An 11.2 kg battery drops into a bay behind a drone's hopper and stands on this piece, which must bear 330 N in a hard landing. Taking the midpoint between the two battery guides as datum, x across and y rearward, the guides end in flat feet with M5 holes at (±133, ±29.5), 202 mm below the beams that the guides hang from, whose inner faces lie at x ±145, and the hopper's back is at y -59; the battery covers x ±119 and y -25 to 113, its middle at y 44, and rests on four rubber pads, 40 x 10 x 3 mm, at (±113.5, 34), long side along y, and (±40, 84), long side along x. Rain and fertiliser dust fall on it, and 2,000 are made a year.

A flat plate does this job, so I laser-cut it from 3 mm 5052 sheet and anodise it. There are no bends and there is no tool to pay for.

The pads decide where the load goes. With the battery's middle at y 44, the side pads at y 34 take (84 - 44) / 50 = 80% of the weight. They stand only 19.5 mm inboard of the bolts, so most of the 330 N goes straight into the guides' feet. The two rear pads share about 66 N, and the plate reaches back to y 95 to support them.

The sides are 102 mm long, which carries all four bolts. Behind them the edge tapers in to x ±80, since nothing needs support at the rear corners.

Two large windows save mass and let water and dust through. They leave a 16 mm web in the middle, a 21 mm strip in front and 23 mm behind, under the rear pads. All their corners have a radius of 8 mm.

The model, in build123d:

```python
"""Battery floor."""

from math import acos, sin, tan
from build123d import *

BOTH = (-1, 1)
CLEAR = {3: 3.4, 4: 4.5, 5: 5.5, 6: 6.6}  # clearance holes
NODE_X = 160
BEAM_W = 30
GUIDE_W = 102
GUIDE_GROOVE = 16
FLOOR_BOLT_X = 133
FLOOR_T = 3


def outline(corners):
    """A flat face from its corners, (x, y) or (x, y, radius)."""
    points, wire = [Vector(*c[:2]) for c in corners], []
    for before, here, after, corner in zip(points[-1:] + points, points, points[1:] + points[:1], corners):
        if len(corner) < 3 or not corner[2]:
            wire.append([here])
            continue
        a, b = (before - here).normalized(), (after - here).normalized()
        half = acos(a.dot(b)) / 2
        run, crown = corner[2] / tan(half), corner[2] / sin(half) - corner[2]
        wire.append([here + a * run, here + (a + b).normalized() * crown, here + b * run])
    edges = []
    for this, following in zip(wire, wire[1:] + wire[:1]):
        if len(this) == 3:
            edges.append(Edge.make_three_point_arc(*this))
        if (following[0] - this[-1]).length > 1e-6:
            edges.append(Edge.make_line(this[-1], following[0]))
    face = Face(Wire(edges))
    return face if face.normal_at().Z > 0 else -face


def mirrored(half):
    """The corners of an outline that is symmetric about x = 0."""
    return [*half, *((-c[0], *c[1:]) for c in reversed(half))]


GUIDE_X = NODE_X - BEAM_W / 2
GUIDE_BAR = (GUIDE_W - GUIDE_GROOVE) / 2
GUIDE_BAR_Y = (GUIDE_W - GUIDE_BAR) / 2
FLOOR_OUTLINE = mirrored([(GUIDE_X, -GUIDE_W / 2, 4), (GUIDE_X, GUIDE_W / 2, 4), (80, 95, 20)])
FLOOR_WINDOWS = [[(i * 8, -30, 8), (i * 108, -30, 8), (i * 108, 42, 8), (i * 70, 72, 8), (i * 8, 72, 8)] for i in BOTH]
FLOOR_BOLTS = [(i * FLOOR_BOLT_X, j * GUIDE_BAR_Y) for i in BOTH for j in BOTH]

with BuildPart() as part:
    with BuildSketch():
        add(outline(FLOOR_OUTLINE))
        add([outline(w) for w in FLOOR_WINDOWS], mode=Mode.SUBTRACT)
        with Locations(*FLOOR_BOLTS):
            Circle(CLEAR[5] / 2, mode=Mode.SUBTRACT)
    extrude(amount=FLOOR_T)

result = part.part
```
